- A temperature probe, 3 mm in diameter, stands upright in a ceramic well in a furnace heater. It needs a light grip, about 3 N from each side, so that it stays down but a technician can pull it out from above.
- The datum is the probe's axis. The well's bore is 3.4 mm, through a collar 20 mm in diameter.
- A level slot crosses the bore. It is 5.2 mm wide and 1.2 mm high with round ends, stops 3.8 mm beyond the axis and is open at the collar's rim on the other side.
- The part goes in through that opening. Soft insulation then closes it, 10.25 mm from the axis, and the part can no longer be reached.
- It sits in air for months on end, hotter than the steel casing just above it, which may reach 250 °C.
- Zinc, copper and paint are barred.
- Three go into each heater, which makes 900 a year.

A hairpin of 0.8 mm round wire grips the probe from both sides and fits the 1.2 mm slot. It is bent from nickel alloy 625, which keeps its spring at this heat and needs no coating.

- **Grip:** the legs stand 2.5 mm apart when free, so a 3 mm probe spreads each by 0.25 mm. With the bow flexing too, that gives about 3 N a leg.
- **Stress:** it peaks in the middle of the bow, 9.15 mm from the probe: 3.1 × 9.15 / 0.050 = 570 MPa, before the extra from the tight curve. Soft wire would take a set, so it must be spring-tempered.
- **Entry:** the edge of a centred probe lands 1.5 mm out and the wire's centre is at 1.65 mm, so a square end meets the round wire 22° from its top and pushes it aside only below a friction of tan 11° = 0.19. Dry metal can reach 0.5. Besides, the probe has 0.2 mm of play to each side in the bore and the free clip 0.55 mm in the slot, so a square end can land up to 0.6 mm beyond the wire's centre, press the wire onto the slot's floor and jam. A domed end of 1.5 mm radius can jam too: the wire's centre may be only 0.9 mm from the probe's axis, where the dome meets the wire 28° from its top and slides only below a friction of tan 14° = 0.25. The furnace's designer, to whom the probes belong, is therefore asked to order them with a 60° conical point, its tip rounded to 0.5 mm radius. Held upright, the cone meets the wire 60° from its top even there, and pushes it outward up to a friction of tan 30° = 0.58. The clip suits this point as it is.
- **Length:** the legs are 11 mm long and reach 3.5 mm past the axis. The clip can slide back only 0.7 mm before it meets the insulation, so it cannot lose the probe.
- **Width:** 4.1 mm free leaves the legs room to spread in the slot.

CAD program (CadQuery, mm):

```python
"""Probe clip. A hairpin spring, drawn free. Both legs cut across the well's bore, and the probe spreads them."""

import cadquery as cq

CLIP_WIRE, CLIP_GAP, CLIP_LEG, CLIP_REACH = 0.8, 2.5, 11, 3.5  # each leg presses the probe with 3 N
CLIP_BEND = (CLIP_GAP + CLIP_WIRE) / 2

path = (
    cq.Workplane("XY")
    .moveTo(-CLIP_BEND, CLIP_REACH)
    .lineTo(-CLIP_BEND, CLIP_REACH - CLIP_LEG)
    .threePointArc((0, CLIP_REACH - CLIP_LEG - CLIP_BEND), (CLIP_BEND, CLIP_REACH - CLIP_LEG))
    .lineTo(CLIP_BEND, CLIP_REACH)
)
clip = (
    cq.Workplane("XZ", origin=(-CLIP_BEND, CLIP_REACH, 0))
    .circle(CLIP_WIRE / 2)
    .sweep(path)
)

result = clip
```
